A motor's front bearing sits in an aluminium hub that loosens its grip when warm, so something must clamp the bearing's outer ring against its shoulder and stop it creeping. The ring is 47 mm outside and 38.4 inside, and stands 1.6 mm proud of the hub's face, give or take 0.04, though a bearing may be up to 0.12 narrower; the hub has three M3 threads on a 57 mm circle, driven from behind past a 47 mm rotor. Live windings slope from 7.2 mm behind the hub's face, 27 mm from the axis, to 5.4 mm at 37.5, and need 3 mm of air, and 600 motors a year take one each.

The clamp must squeeze even the narrowest bearing, so it must never bottom on the hub. A recess 1.4 mm deep against a ring 1.6 proud leaves a gap of 0.2. Take off 0.12 for a narrow bearing, 0.04 for the hub and 0.02 for this part's own face, and 0.02 is still left to draw in.

The recess is 47.2 mm across, and the lip's bore is 41, so it presses on the outer ring and stays off the seal. The whole is 66 mm across and 2.9 thick. With the gap it ends 3.1 behind the hub; level with its edge the windings begin 6.2 behind, so their 3 mm is kept. The screws are countersunk for the same reason.

Free-cutting steel suits a small turned ring: flange and recess come from one chucking, so the face that sets the gap is true to the lip. The holes are drilled in a jig, and the part is blackened.

The model, in build123d:

```python
"""Bearing retainer. Clamps the fixed bearing's outer ring against its shoulder; a driver reaches its screws alongside the rotor.

Z points to the rear and starts at the retainer's front face, 0.2 mm behind the hub's face.
FRONT_BEARING_AT, FRONT_BEARING_END, HUB_END and RETAINER_AT are distances behind the motor's flange face.
"""

import math
from build123d import *

LEAD = 0.5  # lead-in chamfers
FRONT_BEARING = (20, 47, 14, 28.6, 7.94)  # 6204: bore, outside, width, inner ring's land, ball
FRONT_BEARING_AT = 10
FRONT_BEARING_END = FRONT_BEARING_AT + FRONT_BEARING[2]
GREASE_ROOM_D = 41
HUB_END = 22.4
RETAINER_D, RETAINER_T, RETAINER_DRAW = 66, 2.9, 0.2  # its screws draw it into the gap, so that its lip squeezes even the narrowest outer ring
RETAINER_AT = HUB_END + RETAINER_DRAW
RETAINER_PCD = 57
RETAINER_HOLE_D = 3.4
RETAINER_SINK_D = 6.72


def turned(point, angle):
    """A point of the XY plane, turned about the origin."""
    c, s = math.cos(math.radians(angle)), math.sin(math.radians(angle))
    return (point[0] * c - point[1] * s, point[0] * s + point[1] * c, *point[2:])


def circle_of(radius, count, start=0):
    return [turned((radius, 0), start + 360 * k / count) for k in range(count)]


def rounded(corners):
    """A face from corners (x, y) or (x, y, radius)."""
    face = Face(Wire.make_polygon([c[:2] for c in corners]))
    for radius in {c[2] for c in corners if len(c) > 2}:
        spots = [Vector(c[:2]) for c in corners if c[2:] == (radius,)]
        face = face.fillet_2d(radius, [v for v in face.vertices() if any((Vector(v) - s).length < 1e-6 for s in spots)])
    return face if face.normal_at().Z > 0 else -face


def half_section(points):
    """The face to revolve about Z, from (diameter, z) or (diameter, z, radius) points."""
    return Plane.XZ * rounded([(d / 2, *rest) for d, *rest in points])


RETAINER_SCREWS = circle_of(RETAINER_PCD / 2, 3, 30)
RETAINER_PILOT_D, RETAINER_LIP = FRONT_BEARING[1] + 0.2, FRONT_BEARING_END - RETAINER_AT
RETAINER_BORE = [(RETAINER_PILOT_D + 0.6, 0), (RETAINER_PILOT_D, 0.3), (RETAINER_PILOT_D, RETAINER_LIP), (GREASE_ROOM_D, RETAINER_LIP), (GREASE_ROOM_D, RETAINER_T)]
RETAINER_EDGE = [(RETAINER_D - 2 * LEAD, RETAINER_T), (RETAINER_D, RETAINER_T - LEAD)]

with BuildPart() as part:
    revolve(half_section([*RETAINER_BORE, *RETAINER_EDGE, (RETAINER_D, 0)]), Axis.Z)
    with Locations(*[(*p, RETAINER_T) for p in RETAINER_SCREWS]):
        CounterSinkHole(RETAINER_HOLE_D / 2, RETAINER_SINK_D / 2, counter_sink_angle=90)

result = part.part
```
